- Takes 40 N m at up to 1,000 rpm from a coupling; half goes to a gear, half to an overhung pump rotor.
- Datum: gearbox front face, rearward positive.
- Rotor: bears on a shaft face at −27.65. Its 24 mm centring bore runs from there to −32.65, then an involute spline (module 1, 21 teeth less one, 25°) to −56.35. An M10 screw pulls it on from the front. Side force 3,400 N at −39.5.
- Lip seals on 30 mm: −1.5 to 3.5 and 8.5 to 15.5. Another on 22 mm, near 155.
- Taper bearings, 30 mm bore: 22 to 39 and 75 to 92, located at 22, held by an M30 × 1.5 nut 12 mm wide.
- Gear: 25 mm bore, 106 to 132, key 8 × 7 × 20, nut M25 × 1.5.
- Coupling: 22 mm, key 6 × 6 × 32, ending at 200.
- The front end runs in flush water that may carry food and caustic. 300 a year.

Bending decides the shaft. 3,400 N acts 70 mm ahead of the front bearing's middle, so 238 N m on a 30 mm section gives 90 MPa. 17-4PH carries that easily and stands the flush water and what it may carry.

Everything behind the bearings goes on from the rear, so the diameters step down from a 37 mm collar at 18 to 22 that locates the front bearing: 30, 25, then 22 mm. At the input keyway the largest full circle left is 18.5 mm, and 40 N m twists it to 32 MPa.

At the front, a ground shoulder sets the rotor's position and a short 23.97 mm pilot centres it. An 18 mm neck between pilot and spline lets the hob run out. The nose ends at −55.5, 0.85 mm short of the screw's seat, so the screw clamps the rotor and not the shaft.

The shaft is turned from bar between 60° centres. The bearing, seal, gear and coupling seats are ground, and both outside threads have reliefs.

The model, in build123d:

```python
"""Drive shaft."""

import math
from build123d import *

LEAD_IN = 0.5
CHAMFER = 1
G18, G12 = 9.73, 20.96  # ISO 228 G1/8 and G1/2
TAPS = {4: (0.7, 3.3), 6: (1, 5), 8: (1.25, 6.8), 10: (1.5, 8.5), G18: (0.907, 8.8), G12: (1.814, 19)}  # pitch, tap drill
CASE_L = 63
CHAMBER_L = 48
FLOOR = CASE_L - CHAMBER_L
SHIM_T = 0.5  # moves the chamber against both rotors at once
FACE_GAP = 0.15
ROTOR_AT = FLOOR + FACE_GAP
SPLINE = dict(module=1, teeth=21, pressure_angle=25)  # involute, side fit
SPLINE_D = SPLINE["module"] * (SPLINE["teeth"] + 2)
SPLINE_PLAY = 0.04
MASTER_W, MASTER_AT = 3, 9.1  # one tooth is missing, so that a rotor goes on only in time
PILOT_D = 24
ABUTMENT = 12
BEARING_D = 30
BEARING_T = 17
FRONT_AT = 22
SPACER_L = 36
REAR_AT = FRONT_AT + BEARING_T + SPACER_L
HUB_AT = 106
HUB_L = 26
GEAR_BORE = 25
GEAR_KEY = (8, 7, 20, 4)
INPUT_KEY = (6, 6, 32, 3.5)
NOSE_AT, NECK_AT, LAND_AT, COLLAR_AT, SHOULDER_AT = -55.5, -43, -32, 18, -SHIM_T - ROTOR_AT - ABUTMENT
NECK_D, NECK_R, COLLAR_D, RELIEF_W, NOSE_TAP, NOSE_CENTRE, CENTRE_D = 18, 2, 37, 3, 21, 11.5, 5
TIGHT, PRESS, EASY, LOCATE = 0.015, 0.02, 0.02, 0.03  # fits of bearing cones and dowels, of pins and keys, of hubs, of what slides onto dowels and pilots
INPUT_D, INPUT_END = 22, 200
GEAR_KEY_AT, INPUT_KEY_AT = HUB_AT + 11.5, INPUT_END - 19
BEARING_THREAD = (30, 1.5, REAR_AT + BEARING_T - 1, HUB_AT)  # diameter, pitch, from, to
DRIVE_THREAD = (25, 1.5, HUB_AT + HUB_L - 1, 146)
DRIVE_SHAFT = (DRIVE_THREAD, INPUT_END, [(GEAR_KEY, GEAR_BORE, GEAR_KEY_AT), (INPUT_KEY, INPUT_D, INPUT_KEY_AT)])


def polar(r, degrees):
    return Vector(r, 0).rotate(Axis.Z, degrees)


def turned(*points):
    """A half section of (diameter, z) points, revolved about z."""
    with BuildPart() as part:
        with BuildSketch(Plane.XZ):
            Polygon(*[(d / 2, z) for d, z in points], align=None)
        revolve(axis=Axis.Z)
    return part.part


def ring(bore, outside, z0, z1):
    return turned((bore, z0), (outside, z0), (outside, z1), (bore, z1))


def drill_depth(d, depth):
    return depth + 3 * TAPS[d][0]


def tapped(d, depth):
    """A blind tapped hole below z = 0, with its tap drill."""
    core, deep = TAPS[d][1], drill_depth(d, depth)
    return turned((0, 0), (d, 0), (d, -depth), (core, -depth), (core, -deep), (0, -deep - 0.3 * core))


def relief_d(d, pitch):
    return d - 1.4 * pitch


def flank(module, teeth, pressure_angle, thinner, tip=0, steps=6):
    """(radius, degrees from the tooth's middle) up an involute flank, from root to tip."""
    pitch, alpha = module * teeth / 2, math.radians(pressure_angle)
    base, root = pitch * math.cos(alpha), pitch - 1.25 * module
    radii = [root + (2.25 * module + tip) * k / steps for k in range(steps + 1)]
    half = (math.pi * module / 2 - thinner) / 2 / pitch + math.tan(alpha) - alpha
    return [(r, math.degrees(half - math.tan(a := math.acos(min(base / r, 1))) + a)) for r in radii]


def toothed(form, thinner, tip=0):
    """The outline of a gear or spline, with a tooth on +x."""
    side, step = flank(**form, thinner=thinner, tip=tip), 360 / form["teeth"]
    with BuildSketch() as sketch:
        with BuildLine():
            for k in range(form["teeth"]):
                rise = Spline([polar(r, k * step - a) for r, a in side])
                fall = Spline([polar(r, k * step + a) for r, a in side[::-1]])
                RadiusArc(rise @ 1, fall @ 0, -side[-1][0])
                RadiusArc(fall @ 1, (rise @ 0).rotate(Axis.Z, step), -side[0][0])
        make_face()
    return sketch.sketch


def splined(thinner, tip=0):
    """The spline, without its tooth on +x."""
    with BuildSketch() as sketch:
        add(toothed(SPLINE, thinner, tip))
        with Locations((MASTER_AT, 0)):
            Rectangle(SPLINE_D, MASTER_W, align=(Align.MIN, Align.CENTER), mode=Mode.SUBTRACT)
    return sketch.sketch


def shaft_steps(thread, end, keys):
    """(diameter, from, to, chamfer, ground) from the rotor end to the gear end."""
    seats = FRONT_AT + BEARING_T, BEARING_THREAD[2] - 1, thread[2] - 1
    return [
        (SPLINE_D, NOSE_AT, LAND_AT - NECK_R, LEAD_IN, False),
        (PILOT_D - LOCATE, LAND_AT - NECK_R, SHOULDER_AT, 0, True),
        (BEARING_D, SHOULDER_AT, COLLAR_AT, LEAD_IN, True),  # the lip seals' track
        (COLLAR_D, COLLAR_AT, FRONT_AT, LEAD_IN, False),
        (BEARING_D + TIGHT, FRONT_AT, seats[0], 0, True),
        (BEARING_D, seats[0], seats[1], 0, True),
        (BEARING_THREAD[0], seats[1], HUB_AT, CHAMFER, False),
        (keys[0][1] - EASY, HUB_AT, seats[2], 0, True),
        (thread[0], seats[2], thread[3], CHAMFER, False),
    ] + [(INPUT_D, thread[3], end, CHAMFER, True)] * (end > thread[3])


def shaft_profile(thread, end, keys, stock=0):
    """(diameter, station) along a shaft; each step is chamfered at the end that faces away from the collar."""
    points = []
    for d, start, stop, edge, ground in shaft_steps(thread, end, keys):
        d += stock * ground
        points += [(d - 2 * edge, start), (d, start + edge), (d, stop)] if stop <= FRONT_AT else [(d, start), (d, stop - edge), (d - 2 * edge, stop)]
    return list(dict.fromkeys(points))


def shaft(thread, end, keys):
    with BuildPart() as gaps:
        add(ring(0, SPLINE_D + 1, NOSE_AT, NECK_AT + NECK_R))
        extrude(Pos(0, 0, NOSE_AT) * splined(SPLINE_PLAY), LAND_AT - NOSE_AT, mode=Mode.SUBTRACT)
    with BuildPart() as part:
        add(turned((0, NOSE_AT + NOSE_CENTRE / 2 * math.sqrt(3)), (NOSE_CENTRE, NOSE_AT), *shaft_profile(thread, end, keys), (CENTRE_D, end), (0, end - CENTRE_D / 2 * math.sqrt(3))))
        with BuildSketch(Plane.XZ), Locations((NECK_D / 2, NECK_AT)):  # run-out for the hob
            RectangleRounded(NECK_D, LAND_AT - NECK_AT, NECK_R, align=Align.MIN)
        revolve(axis=Axis.Z, mode=Mode.SUBTRACT)
        add(gaps.part, mode=Mode.SUBTRACT)
        for d, pitch, start, _ in (BEARING_THREAD, thread):
            add(ring(relief_d(d, pitch), COLLAR_D, start - RELIEF_W, start), mode=Mode.SUBTRACT)
        for (width, height, length, depth), d, at in keys:
            with BuildSketch(Plane.YZ.offset(d / 2 - depth)), Locations((0, at)):
                SlotOverall(length, width - PRESS, rotation=90)
            extrude(amount=height, mode=Mode.SUBTRACT)
        with Locations(-Plane.XY.offset(NOSE_AT)):
            add(tapped(10, NOSE_TAP), mode=Mode.SUBTRACT)
    return part.part


result = shaft(*DRIVE_SHAFT)
```
